Water that runs along a hollow frame tube must not reach the motor housing at its end, although a cable passes from one to the other. The tube's bore is 15.6 x 9.6 mm with 0.8 mm corners; measured from its end, a screw hole begins 10.4 mm inside. Three round wires lie side by side across the bore's short way, 2 mm apart and up to 1.8 mm thick, and their plug, 14 x 5.2 mm, is already fitted when the seal goes on; the need is 40,000 a year, for outdoor use and greasy hands.

Rubber that is larger than the bore seals against it and holds itself there, with no clip or glue. The plug is 16.2 x 10.2, so it is squeezed by 0.3 on every side. It is 6 long, enough to sit straight in the tube and still end 4.4 short of the screw hole.

The wires share one slot, 5.8 x 1.8, which is the width and thickness of the three together. The connector can't pass that slot, so a knife slit from the edge lets the bung open and clip round the finished cable. The squeeze of the bore then closes the slit. The slot alone wouldn't seal: its sides are straight and the wires are round, so between each two of them a gap of at least 1 mm² (2 x 1.8, less a circle of 1.8) would run right through, and the squeeze narrows it but can't fill it. So the slot is filled round all three wires with neutral-cure silicone, over its full length of 6, as the bung is clipped on. The bung goes into the tube while the silicone is still wet, and the cable isn't pulled until it has set.

NBR stands grease and is pressed to shape. The section is the same all the way through, so it can go in either end first.

The model, in FreeCAD:

```python
"""Tube bung."""

import FreeCAD as App
import Part
from FreeCAD import Vector

TUBE_H = 18
TUBE_W = 12
TUBE_WALL = 1.2
TUBE_R = 2
WINDOW = (TUBE_H - 2 * TUBE_WALL, TUBE_W - 2 * TUBE_WALL)
BUNG_L = 6
BUNG_SQUEEZE = 0.3
POWER_WIRE = 1.8
CORE_PITCH = 2
radius = TUBE_R - TUBE_WALL
length = BUNG_L
slots = [(0, 0)]  # filled with silicone round the wires as the bung is clipped on

width, depth = (size + 2 * BUNG_SQUEEZE for size in WINDOW)
plug = Part.makeBox(width, depth, length, Vector(-width / 2, -depth / 2, 0))
corners = [e for e in plug.Edges if e.BoundBox.ZLength > length / 2]
plug = plug.makeFillet(radius + BUNG_SQUEEZE, corners)

r = POWER_WIRE / 2
for x, y in slots:
    top = y + CORE_PITCH
    bottom = y - CORE_PITCH
    outline = Part.Wire([
        Part.LineSegment(Vector(x + r, bottom, 0), Vector(x + r, top, 0)).toShape(),
        Part.Arc(Vector(x + r, top, 0), Vector(x, top + r, 0), Vector(x - r, top, 0)).toShape(),
        Part.LineSegment(Vector(x - r, top, 0), Vector(x - r, bottom, 0)).toShape(),
        Part.Arc(Vector(x - r, bottom, 0), Vector(x, bottom - r, 0), Vector(x + r, bottom, 0)).toShape(),
    ])
    plug = plug.cut(Part.Face(outline).extrude(Vector(0, 0, length)))

result = plug
Part.show(result)
```
